- Closes and joins the seam between the two belly skins under a helicopter's engine bay.
- Datum: the upright line through the point where the mast's axis crosses the tail shaft's, measured aft along the centre plane. The mast leans 2° forward, so at the belly its own axis lies 36 mm aft of this line.
- Both skins are 1 mm aluminium and curve with the body's lines. They meet on the centre plane with a 0.2 mm gap.
- The left skin keeps the strap for good. The right one must come off for service; it has 4.5 mm holes about 20 mm from the seam, at −360, −80, +200 and +480 mm.
- A firewall stands at −504 mm, and an air outlet opens at +556 mm.
- The bay is under slight suction, so the seam should not leak.
- Engine warmth, oil mist and rain outside.
- Needed: two a year.

One strip, from −495 to +550 mm, bridges the seam and stops short of both the firewall and the air outlet. It is about 75 mm wide, so each skin gets some 37 mm of lap. On the left that is the bond; on the right it leaves room for a row of nuts.

Four 5.4 mm holes on the right take M4 clinch nuts, so the belly unscrews from outside with nobody holding a nut within. The strip lies inside the skins, with 0.15 mm left for adhesive. On the right, where nothing is glued, that gap stays open, and screws 280 mm apart will not close it: without a seal, 0.15 mm along 1045 mm leaves a slot of some 157 mm². So before the belly is first closed, a 1 mm bead of neutral-cure silicone is laid on the strip, midway between the seam and the nuts. At both ends it turns in to the seam and fills that as far as the firewall and the air outlet, 9 and 6 mm beyond the strip. It cures against the waxed right skin, so that this still comes off. Pressed down to the gap, the bead is about 5 mm wide and stays clear of the nuts.

It is 1 mm 5052 sheet, the same metal as the skins, so the two expand alike and do not corrode each other. The belly curves along its length, so the strip is pressed to the body's lines on a soft tool.

The model, in CadQuery:

```python
"""Front keel strap. The silicone bead that seals it to the right skin is not drawn."""

import math
import cadquery as cq

BOND = 0.15
SKIN, LAP_GAP, SEAM, CLINCH_HOLE = 1.0, 0.25, 0.1, 5.4
OVER = SKIN + LAP_GAP  # a cover lies this far outside the shells that it laps
HULL = [  # y, half width, keel, crown, fullness above and below, height of the widest line
    (-2375, 0, 714, 714, 2.3, 2.6, 714),
    (-2335, 162, 634, 790, 2.25, 2.6, 698),
    (-2180, 283, 552, 922, 2.2, 2.7, 680),
    (-1850, 386, 462, 1152, 2.35, 3.1, 690),
    (-1350, 484, 376, 1514, 2.85, 3.9, 795),
    (-750, 558, 338, 1812, 4.0, 4.8, 980),
    (200, 602, 348, 2000, 4.9, 5.4, 1165),
    (800, 572, 462, 1886, 4.7, 5.0, 1180),
    (1400, 462, 690, 1710, 4.2, 4.2, 1215),
    (2200, 292, 925, 1605, 3.5, 3.6, 1280),
    (3000, 192, 1114, 1588, 2.9, 3.0, 1360),
    (3460, 145, 1212, 1590, 2.6, 2.6, 1405),
    (3710, 128, 1218, 1625, 2.4, 2.4, 1435),
    (3960, 122, 1105, 1800, 2.3, 2.4, 1475),
    (4260, 116, 935, 2040, 2.8, 2.7, 1515),
    (4560, 106, 850, 2130, 3.6, 3.0, 1530),
    (4860, 90, 1000, 2045, 4.0, 3.6, 1540),
    (5080, 58, 1235, 1840, 3.6, 3.4, 1540),
    (5145, 27, 1400, 1680, 3.2, 3.1, 1540),
    (5160, 0, 1540, 1540, 3.0, 3.0, 1540),
]
NOSE_Y, END_Y = HULL[0][0], HULL[-1][0]
SEAM_STRAP = (-495, 550, -90, 2.5)  # bonded inside, across the keel, from frame to frame: from y, to y, angle, degrees to each side
SEAM_SCREWS = [(y, -88.7) for y in (-360, -80, 200, 480)]  # the right belly comes off, so it is screwed to this strap


def station(y):
    """0 at the nose to pi at the tail: even steps of it crowd toward the round ends."""
    return math.acos(1 - 2 * (y - NOSE_Y) / (END_Y - NOSE_Y))


def battens():
    """The stations, and each column of HULL with the curvatures of the cubic spline through it."""
    knots = [station(row[0]) for row in HULL]
    gaps, columns = [b - a for a, b in zip(knots, knots[1:])], []
    for v in list(zip(*HULL))[1:]:
        bend = [0.0] * len(v)
        for i in list(range(1, len(gaps))) * 30:
            kink = (v[i + 1] - v[i]) / gaps[i] - (v[i] - v[i - 1]) / gaps[i - 1]
            bend[i] = (6 * kink - gaps[i - 1] * bend[i - 1] - gaps[i] * bend[i + 1]) / (2 * (gaps[i - 1] + gaps[i]))
        columns.append((v, bend))
    return knots, columns


KNOTS, COLUMNS = battens()


def hull_row(u):
    k = max(i for i, knot in enumerate(KNOTS[:-1]) if knot <= u)
    gap = KNOTS[k + 1] - KNOTS[k]
    t = (u - KNOTS[k]) / gap
    return [(1 - t) * v[k] + t * v[k + 1] - t * (1 - t) * gap**2 / 6 * ((2 - t) * m[k] + (1 + t) * m[k + 1]) for v, m in COLUMNS]


def hull_line(u, angle):
    """The point at station u; angle runs from -90 at the keel over the left flank to 90 at the crown."""
    half, keel, crown, above, below, widest = hull_row(u)
    s, c = math.sin(math.radians(angle)), math.cos(math.radians(angle))
    full = 2 * (2 ** (0.5 - 2 / (above + below + (above - below) * math.tanh(2 * s))) - 1)
    x, z = c * (1 + full * s * s), s * (1 + full * c * c)
    y = NOSE_Y + (END_Y - NOSE_Y) * (1 - math.cos(u)) / 2
    return cq.Vector(half * x, y, widest + (crown - keel) / 2 * z + ((crown + keel) / 2 - widest) * z * z)


def hull_normal(u, angle):
    here = hull_line(u, angle)
    along = (hull_line(u + 1e-5, angle) - here).normalized()
    around = (hull_line(u, angle + 0.001) - here).normalized()
    return along.cross(around).normalized()


def hull_point(u, angle, out):
    """The point that lies out beyond the lines; away from the tips it keeps its station's y."""
    normal = hull_normal(u, angle)
    across = cq.Vector(normal.x, normal.y * math.exp(-((math.sin(u) / 0.2) ** 2)), normal.z)
    return hull_line(u, angle) + across * (out / across.dot(normal))


def on_hull(y, angle, side=1):
    """A place on the skin, with its z pointing out."""
    at = hull_line(station(y), angle) + cq.Vector(SEAM, 0, 0)
    normal = hull_normal(station(y), angle)
    return cq.Plane(origin=(side * at.x, at.y, at.z), normal=(side * normal.x, normal.y, normal.z))


def hull_face(y0, y1, out, low, high):
    u0, u1 = station(y0), station(y1)
    count, around = round((u1 - u0) / 0.025), max(round((high - low) / 4), 4)
    angles = [low + (high - low) * k / around for k in range(around + 1)]
    net = [[hull_point(u0 + (u1 - u0) * k / count, a, out) + cq.Vector(SEAM, 0, 0) for a in angles] for k in range(count + 1)]
    return cq.Face.makeSplineApprox(net, tol=0.02, minDeg=3, maxDeg=3)


def between(inner, outer):
    """The sheet between two faces."""
    rims = [cq.Face.makeRuledSurface(a, b) for a, b in zip(inner.Edges(), outer.Edges())]
    return cq.Solid.makeSolid(cq.Shell.makeShell([inner, outer, *rims])).fix()


front, rear, angle, reach = SEAM_STRAP
out = OVER - SKIN - BOND
sheet = between(
    hull_face(front, rear, out, angle - reach, angle + reach),
    hull_face(front, rear, out + SKIN, angle - reach, angle + reach),
)

result = cq.Workplane(obj=sheet)
for y, a in SEAM_SCREWS:
    result = result.cut(cq.Workplane(on_hull(y, a, -1)).circle(CLINCH_HOLE / 2).extrude(6, both=True))
```
